The controls of an underwater vehicle sit dry in an aluminium tube. This part closes one end and passes all connections.

Positions are from the tube's axis.
- Tube: bore 300 H8 with a lead-in 5 mm long that opens to 304, flange 370 in diameter and 20 thick, with eight 9 mm holes on a 350 circle for M8 × 45 screws.
- Eight sockets M20 × 1.5, with stems for walls up to 65 mm. Their plugs are 38 mm in diameter.
- A relief valve with test port, M14 × 1.5.
- Outside, a zinc anode 200 × 70 mm with two M10 screws 100 apart.
- Inside, a chassis on two M8 screws, 70 mm each side and 45 below.
- Sea pressure 1 MPa.
- If a leak has left pressure inside, it must escape before the fastenings let go.

Two a year.

Sealing decides the form: a turned plug that enters the bore, in aluminium like the tube so that the two don't corrode each other. The spigot is 30 mm long and carries two O-rings of 5 mm cord. Their grooves have a floor of 292 mm, which leaves 4 mm for the cord, a squeeze of a fifth.

The flange is 35 mm thick because of its threads. Eight M8 holes, threaded 27 mm deep from the inner face, take M8 × 45 screws that come through the tube's flange and reach 25 mm in. As these are undone, both O-rings leave the bore after about 20 mm, while about 5 mm of thread still holds, and trapped pressure escapes safely. Shorter screws must not be fitted. No screw passes through the cap.

The sockets stand in two rows, 55 mm apart each way, which leaves 17 between plugs. The valve sits above them and the anode's M10 threads below. The chassis screws into the spigot's end, so the electronics slide out with the cap.

The model, in build123d:

```python
"""Control cap."""

from math import cos, radians, sin
from build123d import *

PITCH = {3: 0.5, 4: 0.7, 5: 0.8, 6: 1, 8: 1.25, 10: 1.5, 12: 1.75, 16: 2, 24: 3}
THREAD_L = {3: 8, 5: 10, 6: 12, 8: 18, 10: 16, 12: 22, 16: 34}
PAD_HOLES = [(-50, 0), (50, 0)]
POD_D = 370
POD_BORE = 300
POD_CAP = 35
POD_SPIGOT = 30
POD_BOLTS = (350, 8)
POD_ANODE = (0, -90)
ORING = (292, 5)
ORING_Z = (-10.5, -21.5)
ORING_GROOVE = 6.6
POD_SOCKETS = [(x, y) for y in (20, 75) for x in (-82.5, -27.5, 27.5, 82.5)]
CHASSIS_SCREWS = [(-70, -45), (70, -45)]
POD_VENT, POD_THREAD = (0, 120), 27  # the caps' screws hold until both O-rings are out of the bore
X, Y, Z = Vector(1, 0, 0), Vector(0, 1, 0), Vector(0, 0, 1)
UP = (Align.CENTER, Align.CENTER, Align.MIN)


def polar(r, angle, centre=(0, 0)):
    return centre[0] + r * cos(radians(angle)), centre[1] + r * sin(radians(angle))


def circle_of(bolts, start=0):
    return [polar(bolts[0] / 2, start + 360 * i / bolts[1]) for i in range(bolts[1])]


def at(origin, z=Z, x=None):
    """A place whose own z and x point as given."""
    z = Vector(z).normalized()
    return Plane(origin, x_dir=x if x is not None else Y if abs(z.X) > 0.99 else X, z_dir=z).location


def bores(face, points, d, depth):
    """Flat-ended holes from a face of the part that is open."""
    with Locations(*(face * Pos(*p, -depth) for p in points)):
        Cylinder(d / 2, depth, align=UP, mode=Mode.SUBTRACT)


def blind_taps(face, points, d, depth=None):
    """Tapped holes, drilled three pitches deeper than their thread."""
    depth = depth or THREAD_L[d]
    bores(face, points, d, depth)
    bores(face, points, round(d - PITCH[d], 1), depth + 3 * PITCH[d])


def half_section(*points):
    """The sketch (r, z) of a turned piece."""
    with BuildSketch(Plane.XZ) as sketch:
        Polygon(*points, align=None)
    return sketch.sketch


def pod_cap(*sockets):
    """With sockets (d, points), it also carries the chassis, the vent and an anode."""
    r, spigot, groove, w = POD_D / 2, POD_BORE / 2 - 0.05, ORING[0] / 2, ORING_GROOVE / 2
    grooves = [p for z in reversed(ORING_Z) for p in ((spigot, z - w), (groove, z - w), (groove, z + w), (spigot, z + w))]
    with BuildPart() as cap:
        revolve(half_section((0, -POD_SPIGOT), (spigot - 1, -POD_SPIGOT), (spigot, 2 - POD_SPIGOT), *grooves, (spigot, 0), (r, 0),
                             (r, POD_CAP - 5), (r - 5, POD_CAP), (0, POD_CAP)), Axis.Z)
        blind_taps(at((0, 0, 0), -Z), circle_of(POD_BOLTS, 22.5), 8, POD_THREAD)
        for d, points in sockets:
            bores(Pos(Z=POD_CAP), points, d, POD_CAP + POD_SPIGOT)
        if sockets:
            bores(Pos(Z=POD_CAP), [POD_VENT], 14, POD_CAP + POD_SPIGOT)
            blind_taps(at((0, 0, -POD_SPIGOT), -Z, -X), CHASSIS_SCREWS, 8)
            blind_taps(Pos(*POD_ANODE, POD_CAP), PAD_HOLES, 10)
    return cap.part


result = pod_cap((20, POD_SOCKETS))
```
